The centre frame of a six-rotor drone has two horizontal plates, 35 mm apart, with six arm brackets bolted between them. This part joins two neighbouring brackets, so that the plates can't slide over each other.

Take x outward from the aircraft's centre, midway between the two arms, which lie at ±30 degrees.
1. Each bracket is 32 mm high and 50 mm wide, its flat back square to its arm at 94 mm from the centre. A window 22 x 16 mm in the middle of the back must stay open for leads.
2. The M4 screws nearest this part stand upright at x = 96.2, y = ±39.4, through plates and brackets. No further screws are wanted.
3. Sliding force between the plates, for one part: 500 N.
4. Battery and signal leads cross above and below its middle.
5. It goes in from the centre, after the brackets. Yearly need: 900.

There is 1.5 mm between bracket and plate, above and below, and screws already pass there. I use both: the link is 1.5 mm 5052-H32 sheet with four ears that clasp the brackets' flanges under those screws. It adds no fasteners. The ears are 14 mm wide, with 5.5 mm holes to take up tolerance.

The ends bend back by 30 degrees to lie along the brackets' backs, with 0.5 mm of play so that the link slides outward into place. A notch in each end keeps the lead window open.

The web is 29 mm high at its ends but only 10 mm in the middle, which gives the leads room. The 500 N acts over the 35 mm between the plates and is balanced over 79 mm between the screws, so about 220 N of shear crosses the waist. At 11.5 mm from the middle that bends it to 102 MPa, a little over half of what 5052-H32 bears.

The part in build123d (millimetres):

```python
"""Frame link. It carries the shear from one foot (an arm's bracket) to the next. Here x points up from mid-height and z toward the aircraft's centre; its outer face is z = 0, 93.5 from that centre. Each tab has two ears, and a notch for the arm's leads."""

from build123d import *

ROUTED_R = 3  # inside corners of the plates
SHEET_T, SHEET_BEND_R = 2.5, 2.5
FRAME_T = 1.5
FRAME_H = 35
FOOT_R = 94
FOOT_END = 110
FOOT_W = 50
FOOT_WINDOW = (22, 16)
FOOT_NUT_R = 103
FOOT_NUT_Y = 14
LINK_H, LINK_WAIST, LINK_FLARE, LINK_BEND, LINK_PLAY = FRAME_H - 4 * FRAME_T, 10, (11.5, 22), 30, 0.5  # leads cross over and under the waist
LINK_R, LINK_HALF, _ = Vector(FOOT_R - LINK_PLAY, -FOOT_W / 2).rotate(Axis.Z, LINK_BEND)
EAR_W, EAR_HOLE, EAR_ROOT_R = 14, 5.5, FOOT_R - LINK_PLAY - FRAME_T  # the link's ears clasp the foot's flanges
EAR_Y = FOOT_W / 2 - FOOT_NUT_Y  # from the corner of the bend
LINK_TAB = EAR_Y + EAR_W / 2
LOW = (Align.CENTER, Align.CENTER, Align.MIN)
FLIP = Rot(180, 0, 0)


def link_waist():
    """What is cut from both edges of a link."""
    (narrow, wide), waist, edge = LINK_FLARE, LINK_WAIST / 2, LINK_H / 2
    with BuildSketch() as notches:
        Polygon((waist, narrow), (waist, -narrow), (edge, -wide), (LINK_H, -wide), (LINK_H, wide), (edge, wide), align=None)
        fillet(notches.vertices().group_by(Axis.X)[0], ROUTED_R)
        mirror(about=Plane.YZ)
    return notches.sketch


LINK_TABS = [Rot(0, 0, a) * Pos(0, LINK_HALF, 0) * Rot(LINK_BEND, 0, 0) for a in (0, 180)]  # y along the tab's outer face


def channel(width, height, thickness=SHEET_T, radius=SHEET_BEND_R):
    """A sheet bent to a U along x, its outer floor on z = 0."""
    with BuildPart() as bent:
        with BuildSketch(Plane.YZ):
            RectangleRounded(width, 2 * height, radius + thickness, align=(Align.CENTER, Align.MIN))
            with Locations((0, thickness)):
                RectangleRounded(width - 2 * thickness, 3 * height, radius, align=(Align.CENTER, Align.MIN), mode=Mode.SUBTRACT)
        extrude(amount=width, both=True)
    return bent.part


notches, bent = link_waist(), channel(FRAME_H, FOOT_END - EAR_ROOT_R, FRAME_T, FRAME_T)
with BuildPart() as ears:
    add(bent)
    Box(EAR_W, FRAME_H, FOOT_END - EAR_ROOT_R, align=LOW, mode=Mode.INTERSECT)
    with Locations((0, 0, FOOT_NUT_R - EAR_ROOT_R)):
        Cylinder(EAR_HOLE / 2, 2 * FRAME_H, rotation=(90, 0, 0), mode=Mode.SUBTRACT)
with BuildPart() as link:
    with BuildSketch(Plane.YZ):
        with BuildLine():
            tip = Vector(LINK_HALF, 0) + Vector(LINK_TAB, 0).rotate(Axis.Z, LINK_BEND)
            FilletPolyline((-tip.X, tip.Y), (-LINK_HALF, 0), (LINK_HALF, 0), tip, radius=2 * FRAME_T)
            offset(amount=FRAME_T, side=Side.LEFT)
        make_face()
    extrude(amount=LINK_H / 2, both=True)
    extrude(notches, FRAME_T, dir=(0, 0, 1), mode=Mode.SUBTRACT)
    with Locations(*[tab * Pos(0, EAR_Y, FRAME_T) * FLIP * Rot(0, 0, 90) for tab in LINK_TABS]):
        add(ears.part)
    with BuildSketch(*[Plane(tab * Pos(0, FOOT_W / 2)) for tab in LINK_TABS]):
        RectangleRounded(*FOOT_WINDOW, 2 * ROUTED_R, rotation=90)
    extrude(amount=FRAME_T, mode=Mode.SUBTRACT)

result = link.part
```
